We need 1,500 a year of the innermost shaft in a robot's forearm, which takes the tool axis's drive from a motor at the back to the wrist. Measure from the rear face of its rear bearing. Two 12 × 21 × 5 mm bearings stand with rear faces at 0 and 485 mm; their inner rings are 14.9 mm across. The motor's coupling offers an involute spline socket, 8 mm, module 0.5, 14 teeth, from 36 to 49 mm behind zero. The joint there must slide, because the aluminium arm grows more than steel. At the front, a sleeve with an 11.97 mm bore, 10 mm deep, goes on against the bearing. The tube around the rod has an 18 mm bore. Torque peaks at 1.6 N m, and the top speed is 5,125 rpm.

The surrounding tube allows 18 mm, and a 16 mm bar leaves 1 mm all round. On supports 485 mm apart it first whirls at about 8,200 rpm, 1.6 times the running speed. That speed sets the diameter, not the torque.

The rod is C45, sawn and turned only at its ends, so the long middle stays as bar. Both bearing seats are 12.005 mm. Beside each, a 0.6 mm collar of 14.5 mm touches the inner ring alone; the full bar would rub on the seal.

The rear end carries a 12 mm long hobbed spline that slides in the coupling. Ahead of it, a 5.5 mm neck lets the hob run out. This is the weakest section: 1.6 N m makes 49 MPa of shear there, which C45 takes without hardening. The front seat runs 9.5 mm past its bearing, to carry the sleeve.

CAD program (build123d, mm):

```python
"""A6 rod, which drives the tool axis. z runs forward from its rear end; the rear face of its rear bearing, the brief's zero, lies at z = 48."""

import math
from collections import namedtuple
from itertools import accumulate
from build123d import *

DRAFT = 2
LEAD = 0.5  # lead-in chamfer at both ends of the rod
PRESS = 0.02  # by which a pressed pin or a key (P9) is tight
SMALL_SEAT = 0.005
Key = namedtuple("Key", "width height length seat way")
KEYS = {8: Key(2, 2, 10, 1.2, 1), 12: Key(4, 4, 10, 2.5, 1.8), 20: Key(6, 4, 14, 2.5, 2.8)}  # DIN 6885 A, by shaft diameter, the low form for 20; this rod has no key
Spline = namedtuple("Spline", "d module")  # involute teeth, hobbed like a gear's
A6_SPLINE = Spline(8, 0.5)
SPLINE_ANGLE, SPLINE_SHIFT, SPLINE_PLAY, SPLINE_LENGTH, HOB_RUN_OUT = 25, -0.1, 0.05, 12, 7
Bearing = namedtuple("Bearing", "bore outer width inner_ring")
B6801 = Bearing(12, 21, 5, 14.9)
B6805 = Bearing(25, 37, 7, 28.8)
B6907 = Bearing(35, 55, 10, 41.5)
A4_BEARINGS_X, A5_BEARINGS_X, A6_BEARINGS_X = (-97, 365), (-121, 393.5), (-100, 385)  # rear faces of the bearings of two tubes and, last, of this rod, measured from the elbow's axis


def level(z, side=1, x=0, y=0):
    """A face that looks up or down."""
    return Plane((x, y, z), x_dir=(1, 0, 0), z_dir=(0, 0, side))


def polar(r, angle):
    return r * math.cos(math.radians(angle)), r * math.sin(math.radians(angle))


def lean(height, angle=DRAFT):
    return height * math.tan(math.radians(angle))


def outline(*corners):
    """A polygon; a third number rounds that corner."""
    with BuildSketch() as sketch:
        with BuildLine():
            Polyline(*[corner[:2] for corner in corners], close=True)
        make_face()
        for x, y, radius in (corner for corner in corners if len(corner) > 2):
            fillet(sketch.vertices().sort_by_distance((x, y, 0))[0], radius)
    return sketch.sketch


def turned(*profile, on=Plane.XY):
    """A solid of revolution about the plane's normal, through (diameter, height) or (diameter, height, corner radius)."""
    with BuildPart() as solid:
        with BuildSketch(Plane(on.origin, on.x_dir, -on.y_dir)):
            add(outline(*[(d / 2, *rest) for d, *rest in profile]))
        revolve(axis=Axis(on.origin, on.z_dir))
    return solid.part


def prism(sketch, on, height, taper=0):
    with BuildPart() as solid:
        with BuildSketch(on):
            add(sketch)
        extrude(amount=height, dir=on.z_dir, taper=taper)
    return solid.part


def stepped(steps, inside=False):
    """The corners of a stepped outline as (diameter, z), with a lead-in at both ends."""
    ends = [0, *accumulate(step[1] for step in steps)]
    corners = list(dict.fromkeys(corner for (d, _, *cone), z0, z1 in zip(steps, ends, ends[1:]) for corner in ((d, z0), (*(cone or [d]), z1))))
    (d0, _), (d1, top), edge = corners[0], corners[-1], 2 * LEAD * (1 if inside else -1)
    return [(d0 + edge, 0), (d0, LEAD), *corners[1:-1], (d1, top - LEAD), (d1 + edge, top)]


def turned_piece(outside, inside=None):
    corners = stepped(outside)
    return turned(*corners, *(stepped(inside, True)[::-1] if inside else [(0, corners[-1][1]), (0, 0)]))


def key_floor(d, z):
    """The floor of a keyseat on the +x side of a shaft."""
    return Plane((d / 2 - KEYS[d].seat, 0, z), x_dir=(0, 0, 1), z_dir=(1, 0, 0))


def keyseat(d, z):
    with BuildSketch() as slot:
        SlotOverall(KEYS[d].length, KEYS[d].width - PRESS)
    return prism(slot.sketch, key_floor(d, z), KEYS[d].width)


BACKLASH = 0.06  # modules, off each tooth of a gear


def half_tooth(module, teeth, r, pressure=20, thicker=-BACKLASH):
    """Half the angle of an involute tooth at that radius; it is thicker than half the pitch by so many modules."""
    def involute(angle):
        return math.tan(angle) - angle

    base = module * teeth / 2 * math.cos(math.radians(pressure))
    return (math.pi / 2 + thicker) / teeth + involute(math.radians(pressure)) - involute(math.acos(min(base / r, 1)))


SplineSizes = namedtuple("SplineSizes", "teeth tip root bore neck")  # bore: of the hub


def spline_sizes(spline):
    return SplineSizes(round(spline.d / spline.module) - 2, *(spline.d - k * spline.module for k in (-2 * SPLINE_SHIFT, 4.5 - 2 * SPLINE_SHIFT, 3, 5)))


def spline_corners(spline, hub=False):
    """The outline of the shaft or of the hub's hole; a tooth of the shaft lies on +x."""
    size = spline_sizes(spline)
    pitch = size.teeth * spline.module
    thicker = 2 * lean(SPLINE_SHIFT, SPLINE_ANGLE) - (0 if hub else SPLINE_PLAY / spline.module)
    flank = [(d / 2, math.degrees(half_tooth(spline.module, size.teeth, d / 2, SPLINE_ANGLE, thicker)))
             for d in ((size.bore - 0.1, pitch, spline.d + 0.1) if hub else (size.root, pitch, size.tip + 0.1))]
    return [polar(r, 360 * k / size.teeth + side * half) for k in range(size.teeth) for side in (-1, 1) for r, half in flank[::-side]]


def spline_end(spline, run_out=HOB_RUN_OUT):
    """The steps of a splined shaft end, with the neck that the hob runs out in."""
    return [(spline_sizes(spline).tip, SPLINE_LENGTH), (spline_sizes(spline).neck, run_out)]


Shaft = namedtuple("Shaft", "outside inside keys clips splines", defaults=[None, (), (), ()])
A4_TUBE_X, A5_TUBE_X, A6_ROD_X = ((rear - tail, front + bearing.width + nose) for (rear, front), bearing, tail, nose in
                                  ((A4_BEARINGS_X, B6907, 16, 18), (A5_BEARINGS_X, B6805, 11, 11), (A6_BEARINGS_X, B6801, 48, 9.5)))


def between_bearings(ends, faces, bearing, d, middle):
    """Three steps along a shaft: up to the rear bearing's shoulder, between the shoulders, and on from the front one's."""
    rear, front = faces[0] + bearing.width, faces[1]
    return [(d, rear - ends[0]), (middle, front - rear), (d, ends[1] - front)]


(ROD_D, ROD_TAIL), (ROD_BAR, ROD_SPAN), (_, ROD_NOSE) = between_bearings(A6_ROD_X, A6_BEARINGS_X, B6801, B6801.bore + SMALL_SEAT, 16)
ROD_COLLAR = (14.5, 0.6)  # bears on an inner ring only
A6_ROD = Shaft([*spline_end(A6_SPLINE), (10, ROD_TAIL - SPLINE_LENGTH - HOB_RUN_OUT - 8), (10, 2, ROD_D), (ROD_D, 6),
                ROD_COLLAR, (ROD_BAR, ROD_SPAN - 2 * ROD_COLLAR[1]), ROD_COLLAR, (ROD_D, ROD_NOSE)], splines=[(A6_SPLINE, 0)])


def tube(bore, outer, z0, z1):
    return turned((bore, z0), (outer, z0), (outer, z1), (bore, z1))


shaft = A6_ROD

with BuildPart() as piece:
    add(turned_piece(shaft.outside, shaft.inside))
    for d, z in shaft.keys:
        add(keyseat(d, z), mode=Mode.SUBTRACT)
    for clip, z in shaft.clips:
        add(tube(clip.groove, clip.groove + 4, z, z + clip.slot), mode=Mode.SUBTRACT)
    for spline, z in shaft.splines:
        with BuildSketch(level(z)):
            Circle(spline.d)
            Polygon(*spline_corners(spline), align=None, mode=Mode.SUBTRACT)
        extrude(amount=SPLINE_LENGTH, mode=Mode.SUBTRACT)

result = piece.part
```
